- 600 a year, two per RF matching box. Each supports the far end of a lying vacuum capacitor above an earthed base.
- Datum: the capacitor's axis, 64 mm above the base.
- The capacitor rests on a metal band, 73 mm across, that runs from 6 to 42 mm from its end. The band is live at up to 4.4 kV peak, 13.56 MHz on top of 2.5 kV DC.
- The 6 mm base has two countersunk M5 holes, 60 mm apart across the axis and 35 mm from the capacitor's end.
- A straight bar with two M4 holes 85 mm apart closes the top and must press on the capacitor. With the bar off, the capacitor lifts straight out.
- Load: 16 N × 70/105 = 11 N of the capacitor's weight.
- Room: 55 mm to either side of the axis. In one position a wall's foot, 2.5 mm high, starts 45 mm from the axis.
- Air reaches 52 °C, the capacitor about 65 °C.

The cradle has to insulate first; 11 N is a small load. PEI has low loss at radio frequency and stays stiff well above 65 °C. Between the band and the base there are 27.5 mm of it. The M5 screws are earthed too and reach 10 mm into the cradle, which leaves 24 mm from their tips to the band, still ample for 4.4 + 2.5 = 6.9 kV.

The shape is a U, open at the top so that the capacitor lifts out. The slot is 73.6 mm wide, leaving 0.3 mm each side. The arms end 0.5 mm below the top of the capacitor, so the bar meets the capacitor first and clamps it.

The outline is the same through the whole thickness, so it is milled from plate without a mould, which 600 a year would hardly repay. At 12 mm thick it leaves 3.5 mm of plastic on each side of the M5 threads. All threads are 13 mm deep, because plastic needs a long engagement.

The lower corners are cut off by 8 mm. With square corners the 96 mm width would run 3 mm into the wall's foot; now it clears by 1.8 mm.

The part in FreeCAD (millimetres):

```python
"""Cradle. Carries a capacitor's far end, and lets it out upward."""

import FreeCAD as App
import Part
from FreeCAD import Vector

BASE_T = 6
AXIS_Z = 70
CAP_D = 73
CRADLE_W = 96
CRADLE_T = 12
CRADLE_BORE = CAP_D + 0.6
CRADLE_RISE = AXIS_Z - BASE_T
CRADLE_TOP = CAP_D / 2 - 0.5
CRADLE_FEET = 60
BAR_PITCH = 85
TAP_DEPTH = 13
YP = Vector(0, 1, 0)
YN = Vector(0, -1, 0)
CHAMFER = 8


def holes(pitch, y, way, d):
    """A pair of blind holes, drilled against way from the face at y."""
    return [Part.makeCylinder(d / 2, TAP_DEPTH, Vector(x, y, CRADLE_T / 2), -way) for x in (-pitch / 2, pitch / 2)]


w = CRADLE_W / 2
r = CRADLE_BORE / 2
bore_y = r - CAP_D / 2  # centre of the bore's round end

outline = Part.makePolygon([
    Vector(-r, bore_y, 0),
    Vector(-r, CRADLE_TOP, 0),
    Vector(-w, CRADLE_TOP, 0),
    Vector(-w, -CRADLE_RISE + CHAMFER, 0),
    Vector(-w + CHAMFER, -CRADLE_RISE, 0),
    Vector(w - CHAMFER, -CRADLE_RISE, 0),
    Vector(w, -CRADLE_RISE + CHAMFER, 0),
    Vector(w, CRADLE_TOP, 0),
    Vector(r, CRADLE_TOP, 0),
    Vector(r, bore_y, 0),
])
seat = Part.Arc(Vector(r, bore_y, 0), Vector(0, bore_y - r, 0), Vector(-r, bore_y, 0)).toShape()
cradle = Part.Face(Part.Wire(outline.Edges + [seat])).extrude(Vector(0, 0, CRADLE_T))

taps = holes(CRADLE_FEET, -CRADLE_RISE, YN, 5) + holes(BAR_PITCH, CRADLE_TOP, YP, 4)
result = cradle.cut(taps)
Part.show(result)
```
